Each end of a 5 m robot track has to be closed against grinding dust by a part that also carries the ends of the cover profiles, with a person's 1.5 kN step on the roof (120 a year). Measured from the floor and the track's centre line, the covers reach 311 mm to each side and 433 mm up; the profiles have M8 cores at 130, 160 and 190 mm out, 415 mm up, and at 293 mm out, 292 and 322 mm up; and the bed offers M8 threads 208 mm out, 225 mm up. The bed's end flange, 550 mm wide and from 6 to 184 mm up, has M16 threads 252 mm out, 58 and 128 mm up, and a cable opening 125 mm wide in its lower middle, up to 66 mm.

Everything that meets this part ends in one plane, so a flat plate will do. I cut it by laser from 15 mm S235, with its outline, cable notch and M16 holes in one pass.

The upper part is 640 mm wide and reaches 440 mm up, so it stands 9 mm past the covers at the sides and 7 mm above them. From 165 mm down it narrows to the flange's 550 mm. The notch repeats the flange's opening.

Four M16 bolts hold it to the flange. Twelve countersunk M8 screws hold the profiles and tie the plate to the bed again at 225 mm, above the flange. Their heads lie flush, and about 10 mm of plate remains under each cone.

The countersinks are made after cutting, and the plate is powder-coated, except in the countersinks, which stay bare to earth the covers. Its lower edge stays 6 mm off the floor.

The model, in build123d:

```python
"""End plate. Its inner face is at y = 0; the outer looks to the front."""

from build123d import *

RIGHT = (1, 0, 0)
REAR = (0, 1, 0)
FRONT = (0, -1, 0)
SIDES = (-1, 1)
CLEAR = {4: 4.5, 5: 5.5, 6: 6.6, 8: 9, 10: 11, 12: 13.5, 16: 17.5}
COUNTERSINK = {4: 9.2, 5: 11.4, 8: 18.2, 10: 22.7}
END_PLATE_T = 15
END_Z, END_TOP, END_STEP_Z = 6, 440, 165
END_W, FLANGE_W, END_R, NOTCH_W, NOTCH_H, NOTCH_R = 640, 550, 30, 125, 60, 6
END_BOLTS = [(s * 252, z) for s in SIDES for z in (58, 128)]
STOP_SCREW = (208, 225)
CELL = 30
TOP_PROFILE_X, TOP_PROFILE_Z, SIDE_PROFILE_X, SIDE_PROFILE_Z = 160, 415, 293, 307
SKIRT_SCREW_ZS = [SIDE_PROFILE_Z + s * CELL / 2 for s in SIDES]
END_SCREWS = ([(s * TOP_PROFILE_X + k * CELL, TOP_PROFILE_Z) for s in SIDES for k in (-1, 0, 1)]
              + [(s * SIDE_PROFILE_X, z) for s in SIDES for z in SKIRT_SCREW_ZS] + [(s * STOP_SCREW[0], STOP_SCREW[1]) for s in SIDES])


def upright(points, y):
    """Points given as (x, z), on a face across the track."""
    return [(x, y, z) for x, z in points]


def facing(way, points):
    """A place at each point, with its z axis along way: out of the face that a hole enters or a head bears on."""
    return [Plane(point, x_dir=REAR if way[1] == 0 else RIGHT, z_dir=way).location for point in points]


def cable_notch():
    with Locations((0, END_Z)):
        RectangleRounded(NOTCH_W, 2 * NOTCH_H, NOTCH_R, mode=Mode.SUBTRACT)


with BuildPart() as plate:
    with BuildSketch(Plane.XZ) as outline:
        with Locations((0, END_STEP_Z)):
            Rectangle(END_W, END_TOP - END_STEP_Z, align=(Align.CENTER, Align.MIN))
        fillet(outline.vertices().group_by(Axis.Y)[-1], END_R)
        with Locations((0, END_Z)):
            Rectangle(FLANGE_W, END_STEP_Z - END_Z, align=(Align.CENTER, Align.MIN))
        fillet(outline.vertices().group_by(Axis.Y)[1], NOTCH_R)
        cable_notch()
        with Locations(*END_BOLTS):
            Circle(CLEAR[16] / 2, mode=Mode.SUBTRACT)
    extrude(amount=END_PLATE_T)
    with Locations(*facing(FRONT, upright(END_SCREWS, -END_PLATE_T))):
        CounterSinkHole(CLEAR[8] / 2, COUNTERSINK[8] / 2, END_PLATE_T, 90)

result = plate.part
```
